The thrusters' inverters live in a round aluminium pressure pod, 246 mm inside. I need the shelf that carries them. It is built onto one end cap, wired in the open, and then the tube slides over it.

Distances are from the cap's inner face. The inverter stack weighs 9 kg and has a base 170 mm wide and 340 mm long that starts at 108 mm, to leave room for the looms. Its M6 screws are 120 mm apart across the pod, in rows at 138 and 418 mm.

It gives off about 2 kW. Four aluminium blocks, each 40 mm thick and about 1 kg, lead that heat to the tube, whose bore they clear by 0.3 mm; they are centred at 188, 248, 308 and 368 mm, and their flat tops lie 61 mm below the pod's axis. Dry air inside; four a year.

Heat and a short spell as a cantilever decide this shelf. A flat plate of 5052-H32, cut by laser with four 6.6 mm holes, does both jobs, given two more blocks and a pod that is closed upright; it needs no bends, and it can be welded to the cap and the blocks.

It is 200 mm wide. Its lower corners then lie 117 mm from the axis, about 6 mm inside the tube. At 480 mm long it runs 32 mm past the stack.

Until the tube is on, the cap alone holds it up. The stack and six blocks, 15 kg at 278 mm, and the shelf's own 1.3 kg at 240 mm make 44 N m, and a 200 × 5 mm section has a modulus of 833 mm³, so the weld sees 53 MPa; annealed 5052 yields at 65 MPa. Afterwards the blocks rest in the tube.

The plate also sags. Held level, it lets the far block hang at least 9 mm low, and the tube can't pass it. So stand the cap on a ring that clears its connectors, and lower the tube over the shelf with a hoist.

Five millimetres is also thin enough for the heat. Directly over the blocks, 2 kW through 0.17 × 0.2 m of plate costs about 2 °C.

With only four blocks, though, the stack reaches 60 mm past the outer ones at each end. If it gives off its heat evenly and its own base doesn't spread it, the plate there runs some 80 °C hotter than over the blocks. So the blocks' designer is asked for two more of the same, centred at 108 and 448 mm, to be welded on with the other four. They clear the screws' heads by 5 mm, and cut that to about 10 °C. The plate takes them without a change, and runs 12 mm past the last one. The model below shows only the plate; the blocks are pieces of their own.

CAD program (CadQuery, mm):

```python
"""Drive pod tray. z runs along the pod's axis from the tube's end, so the cap's inner face is at z = 22; y points up."""

import cadquery as cq

SCREWS = {3: (0.5, 2.5, 3.4, 5.5, 6.5, 2.5), 4: (0.7, 3.3, 4.5, 7, 8.2, 3), 5: (0.8, 4.2, 5.5, 8.5, 9.5, 4), 6: (1, 5, 6.6, 10, 11, 5),
          8: (1.25, 6.8, 9, 13, 15, 6), 10: (1.5, 8.5, 11, 16, 18, 8), 12: (1.75, 10.2, 13.5, 18, 20.5, 10), 20: (2.5, 17.5, 22, 30, 33, 17)}
DRIVE_POD = dict(spigot=22, tray=(200, 480, -56))

TRAY_T = 5
INVERTERS = dict(z=300, screws=[(x, z) for x in (-60, 60) for z in (-140, 140)], screw=6)


def pod_tray(pod, units):
    width, length, top = pod["tray"]
    piece = (
        cq.Workplane("XY", origin=(0, top - TRAY_T / 2, pod["spigot"]))
        .rect(width, TRAY_T)
        .extrude(length)
    )
    for unit in units:
        screws = (
            cq.Workplane("XZ", origin=(0, top, unit["z"]))
            .pushPoints(unit["screws"])
            .circle(SCREWS[unit["screw"]][2] / 2)
            .extrude(TRAY_T)
        )
        piece = piece.cut(screws)
    return piece


result = pod_tray(DRIVE_POD, [INVERTERS])
```
